Opposite the reducer of a robot joint, this hollow pivot carries the second bearing and lets a 24 mm cable bundle pass along the axis. It bolts from outside to a 7 mm aluminium wall with a Ø54 bore and six M4 threads on Ø63; measured inward from the wall's outer face, the bearing's 50 mm inner ring, Ø54 outside, lies from 9 to 16 mm, and it is already pressed into the other link. The reducer alone locates the joint, so the pivot must not force the bearing sideways or endways; it takes up to 2 kN radially while the joint swings, indoors, and 1,600 are needed a year.

Two located bearings on one line would load each other, so this piece adapts to the bearing. Its pilot is Ø53.7 in the Ø54 bore: it slides in, centres on the bearing, and is then clamped. The journal is 0.02 under 50 mm for a sliding fit, and its shoulder stops 0.5 mm short of the ring, which leaves end float.

Once tightened, friction holds it. Six M4 at about 3 kN each give 6 × 3 × 0.15 = 2.7 kN, above the 2 kN load. The flange is Ø72 and 3 mm thick.

The Ø44 bore gives the bundle room to twist and leaves a 3 mm journal wall. C45 steel suits that thin wall, where 2 kN over 50 × 7 mm is 5.7 MPa. Journal and pilot are turned in one chucking, so they run true. Chamfers of 1 mm at both ends of the bore spare the cables.

CAD program (CadQuery, mm):

```python
"""Trunnion. The wall's outer face is z = 0: the flange lies above it, and the journal points inward, along -z.

NEAR_WEB (that face) and BEARING_FLOOR (the bearing's inner end) are measured from the robot's middle plane.
"""

import cadquery as cq

LEAD = 0.5
CLEAR = {2.5: 2.9, 3: 3.4, 4: 4.5, 5: 5.5, 6: 6.6}
JOURNAL_PLAY = 0.02
END_FLOAT = 0.5
BEARING_6810 = (50, 54, 65, 7)
NEAR_WEB = -62
TRUNNION_PILOT, TRUNNION_BORE, TRUNNION_FLANGE, TRUNNION_CIRCLE, BEARING_FLOOR = 54, 44, 72, 63, -46
TRUNNION_PLAY = 0.3  # in its pilot: it centres itself on the bearing before its screws are tightened

TRUNNION_TIP, TRUNNION_SHOULDER = NEAR_WEB - BEARING_FLOOR - LEAD, NEAR_WEB - BEARING_FLOOR + BEARING_6810[3] + END_FLOAT

# flange, pilot and journal
trunnion = (
    cq.Workplane("XY")
    .circle(TRUNNION_FLANGE / 2)
    .extrude(3)
    .edges("%CIRCLE")
    .chamfer(LEAD)
    .faces("<Z")
    .workplane(origin=(0, 0, 0))
    .circle((TRUNNION_PILOT - TRUNNION_PLAY) / 2)
    .extrude(-TRUNNION_SHOULDER)
    .faces("<Z")
    .edges()
    .chamfer(LEAD)
    .faces("<Z")
    .workplane(origin=(0, 0, 0))
    .circle((BEARING_6810[0] - JOURNAL_PLAY) / 2)
    .extrude(TRUNNION_SHOULDER - TRUNNION_TIP)
    .faces("<Z")
    .edges()
    .chamfer(LEAD)
)

# bore, chamfered at both ends
trunnion = (
    trunnion.faces(">Z")
    .workplane(origin=(0, 0, 0))
    .hole(TRUNNION_BORE)
    .edges(cq.selectors.RadiusNthSelector(0))
    .chamfer(1)
)

# screw holes
trunnion = (
    trunnion.faces(">Z")
    .workplane(origin=(0, 0, 0))
    .polarArray(TRUNNION_CIRCLE / 2, 0, 360, 6)
    .hole(CLEAR[4])
)

result = trunnion
```
